Each driven wheel of a tracked robot needs a piece that joins its large plastic bore to a slim axle.

Along the axle, from the outer face of a 25 mm seal sleeve (0 mm), outward:
- A fixed bearing carrier ends at -2 mm.
- The axle is 17.96 mm thick and ends at 35.5 mm. It has a 6 mm key, 18 long, centred at 24.5, and an M6 thread in its end for a screw with a 23 mm washer.
- That screw must clamp the sleeve and the bearing behind it through this part.
- The nylon wheel has a 54 mm bore with a 6 mm keyway, and its hub lies from 12.5 to 36.5 mm.
- A 62 mm cap closes on the wheel's outer face, with twelve M3 screws on a 46 mm circle.

Peak torque is 22 N m, either way. Mud and water reach it. 80 are needed a year.

Torque passes through two keys. At the axle, 22 N m is 2.4 kN, which presses about 81 MPa on the keyway; 6061 bears that. At the wheel's 27 mm radius it is only 815 N, about 27 MPa on the nylon. That is why the soft wheel gets the large bore.

The part is 36.3 mm long. It stands 0.8 mm proud of the axle, so the end screw clamps the hub and not the axle's end. It stops 0.2 mm short of the wheel's face, so the cap clamps the wheel against a 66 mm flange on the inner side.

A 32 mm neck reaches in to the sleeve and bears on its face all round, but for a 6 mm gap where the axle's keyway runs through. The cap's screw holes start half a pitch from the wheel's key, which leaves metal between keyseat and threads.

Everything but the keys and threads is round, so it is turned from bar, then broached and milled.

The model, in FreeCAD:

```python
"""Rear hub. The end screw clamps it, through the seal's sleeve and the outer bearing, against the axle's collar.
z runs outward along the axle, from the robot's middle plane: the sleeve's outer face, 0 mm in the brief, is at z = 188."""

import math
import FreeCAD as App
import Part
from FreeCAD import Vector

PITCH = {2.5: 0.45, 3: 0.5, 4: 0.7, 5: 0.8, 6: 1, 8: 1.25}
LEAD_IN = 0.5
PLAY = 0.03
KEY_W = 6
KEY_L = 18
KEYS = {4: (4, 2.5, 1.8), 6: (6, 3.5, 2.8), 8: (7, 4, 3.3)}  # DIN 6885 A, by width: height, depth in the shaft and in the hub
TRACK_Y = 212.5
WHEEL_HUB_W = 24
WHEEL_BORE = 54
CAP_CIRCLE = 23
REAR_CAP_SCREWS = 12
WHEEL_IN, WHEEL_OUT = TRACK_Y - WHEEL_HUB_W / 2, TRACK_Y + WHEEL_HUB_W / 2
CARRIER_OUT = 186
X = Vector(1, 0, 0)
Z = Vector(0, 0, 1)


def polar(radius, degrees):
    return radius * math.cos(math.radians(degrees)), radius * math.sin(math.radians(degrees))


def bolt_circle(radius, count, z, start=0):
    return [Vector(*polar(radius, start + 360 * k / count), z) for k in range(count)]


def half_section(*corners):
    """The outline that a turned piece is revolved from: corners (r, z), or (r, z, chamfer)."""
    points = []
    for k, corner in enumerate(corners):
        here = Vector(corner[0], 0, corner[1])
        if len(corner) == 2:
            points.append(here)
            continue
        for other in (corners[k - 1], corners[(k + 1) % len(corners)]):
            points.append(here + (Vector(other[0], 0, other[1]) - here).normalize() * corner[2])
    return Part.Face(Part.makePolygon(points + [points[0]]))


def drill(shape, places, d, depth):
    return shape.cut([Part.makeCylinder(d / 2, depth, place, -Z) for place in places])


def tap(shape, places, m, depth):
    """A blind thread, drilled three pitches deeper."""
    shape = drill(shape, places, m, depth)
    return drill(shape, places, m - PITCH[m], depth + 3 * PITCH[m])


def keyseat(radius, z, length=KEY_L, width=KEY_W):
    """The outline of a key in the floor of its seat, on the +x side of a shaft."""
    x = radius - KEYS[width][1]
    w = width / 2
    low, high = z - length / 2, z + length / 2
    a, b = Vector(x, -w, low + w), Vector(x, -w, high - w)
    c, d = Vector(x, w, high - w), Vector(x, w, low + w)
    return Part.Face(Part.Wire([
        Part.LineSegment(a, b).toShape(),
        Part.Arc(b, Vector(x, 0, high), c).toShape(),
        Part.LineSegment(c, d).toShape(),
        Part.Arc(d, Vector(x, 0, low), a).toShape(),
    ]))


def keyway(radius, width=KEY_W):
    reach = radius + KEYS[width][2]
    return Part.makeBox(reach, width, 600, Vector(0, -width / 2, -300))


def cap_places(count, z):
    return bolt_circle(CAP_CIRCLE, count, z, start=180 / count)


r, end = WHEEL_BORE / 2 - PLAY, WHEEL_OUT - 0.2
hub = half_section((9, CARRIER_OUT + 2, 0.3), (16, CARRIER_OUT + 2, 0.5), (16, WHEEL_IN - 4), (33, WHEEL_IN - 4, 0.5), (33, WHEEL_IN), (r, WHEEL_IN), (r, end, LEAD_IN), (9, end, 0.3)).revolve(Vector(0, 0, 0), Z, 360)
hub = hub.cut(keyseat(WHEEL_BORE / 2, TRACK_Y).extrude(X * KEY_W))
hub = hub.cut(keyway(9))
hub = tap(hub, cap_places(REAR_CAP_SCREWS, end), 3, 7.5)

result = hub.removeSplitter()
Part.show(result)
```
